Between two stages of a planetary gearbox, the faster stage's carrier has to drive the planets of the next. This is the small gear that does it.

It meshes with three planets of 27 teeth, module 0.6, 20 deg, 8 mm wide, on centres 13.5 mm from the axis. It is fixed to its own carrier, whose face we call z = 0. That carrier has a through hole 9 mm across with two flats 6.5 mm apart, and is 6 mm thick. The next carrier's face is 8.8 mm in front of z = 0, and the gear must not rub on it. A washer with a 16 mm bore surrounds the gear. It is 0.5 mm thick and lies between the gear's carrier and the planets, and only they keep that carrier from sliding forward.

Torque reaches 6 N m when the motor stalls with no current limit. Grease lubricated. 4,000 a year, from a shop that does not grind teeth.

A centre distance of 13.5 mm with 27-tooth planets leaves 18 teeth here. The tips are 12 mm across and pass the washer easily.

Three planets share 6 N m, or 370 N each. On such small curves that is about 1,400 MPa of contact stress, so I hob the gear from 16MnCr5 and case harden it. Its teeth stay as hobbed; only the shank is ground.

Gear and shank are one piece. The shank is 9.02 mm across and 6.52 over its flats, a light press in the carrier, and the flats carry the torque. It is thinner than the tooth roots at 9.3 mm, so the hob can run out over it. At 5.5 mm long it stays inside the carrier.

The teeth are 8.3 mm long. Planets and washer fill 8.5 of the 8.8 mm, so the gear's carrier can slide 0.3 mm forward. Teeth of 8.6 mm would cover the planets to within 0.2 mm, but they would be 0.1 mm too long for that slide and rub on the next carrier. These keep 0.2 mm from it with their carrier fully forward. With the carrier back at z = 0, at least 7.5 of the planets' 8 mm are in mesh, and the contact stress above is for that width. Lead-ins of 0.5 mm help the stage drop into mesh.

The part in CadQuery (millimetres):

```python
"""Sun, with z = 0 at the free end of its teeth. The face of its carrier, the brief's z = 0, is at z = 8.3 here, and the shank runs up from it."""

from math import acos, cos, degrees, radians, sin, tan
import cadquery as cq

LEAD_IN = 0.5  # chamfer on bores, spigots and shaft ends
PRESS = 0.02  # on the diameter of a pressed shank or pin
PRESSURE_ANGLE = 20
GEAR_MODULE = 0.6
GEAR_BACKLASH = 0.05
SUN_TEETH = 18
PLANET_W = 8
END_PLAY = 0.1
GEAR_LEAD_IN = 0.5
CARRIER_D = 41
SHANK_D, SHANK_FLATS, SHANK_L = 9, 6.5, 5.5
WASHER = (16, CARRIER_D, 0.5)


def polar(r, angle):
    return r * cos(radians(angle)), r * sin(radians(angle))


def gear_outline(module, teeth, thinning, tip=1, root=1.25):
    """Involute teeth, the first one on +X. Each flank is an arc through three points of the involute."""
    pitch = module * teeth / 2
    base, outer, inner = pitch * cos(radians(PRESSURE_ANGLE)), pitch + tip * module, pitch - root * module
    involute = lambda r: degrees(tan(acos(base / r)) - acos(base / r))
    half = lambda r: 90 / teeth - degrees(thinning / 2 / pitch) + involute(pitch) - involute(r)
    middle = (base + outer) / 2
    outline = cq.Workplane("XY").moveTo(*polar(inner, -half(base)))
    for k in range(teeth):
        a = 360 * k / teeth
        if k:
            outline = outline.lineTo(*polar(inner, a - half(base)))
        outline = (
            outline.lineTo(*polar(base, a - half(base)))
            .threePointArc(polar(middle, a - half(middle)), polar(outer, a - half(outer)))
            .threePointArc(polar(outer, a), polar(outer, a + half(outer)))
            .threePointArc(polar(middle, a + half(middle)), polar(base, a + half(base)))
            .lineTo(*polar(inner, a + half(base)))
        )
    return outline.close()


def gear_blank(teeth, width):
    """The round that a gear's teeth are cut from, with a lead-in at both ends of teeth."""
    tip, over = GEAR_MODULE * (teeth + 2) / 2, 0.2
    rim = [(0, 0), (tip - GEAR_LEAD_IN, 0), (tip + over, GEAR_LEAD_IN + over)]
    return (
        cq.Workplane("XZ")
        .polyline(rim + [(r, width - z) for r, z in reversed(rim)])
        .close()
        .revolve(360, (0, 0, 0), (0, 1, 0))
    )


def spur_gear(teeth, width):
    return gear_outline(GEAR_MODULE, teeth, GEAR_BACKLASH).extrude(width).intersect(gear_blank(teeth, width))


def sun_width(planet_width):
    """Shorter than planets and washer together, which stop the carrier when it slides forward."""
    return planet_width + WASHER[2] - 2 * END_PLAY


teeth = SUN_TEETH
planet_width = PLANET_W

width, r = sun_width(planet_width), (SHANK_D + PRESS) / 2
shank = (
    cq.Workplane("XY", origin=(0, 0, width))
    .circle(r)
    .extrude(SHANK_L)
    .faces(">Z")
    .edges()
    .chamfer(LEAD_IN)
    .intersect(cq.Workplane("XY").box(2 * SHANK_D, SHANK_FLATS + PRESS, 2 * (width + SHANK_L)))
)

result = spur_gear(teeth, width).union(shank)
```
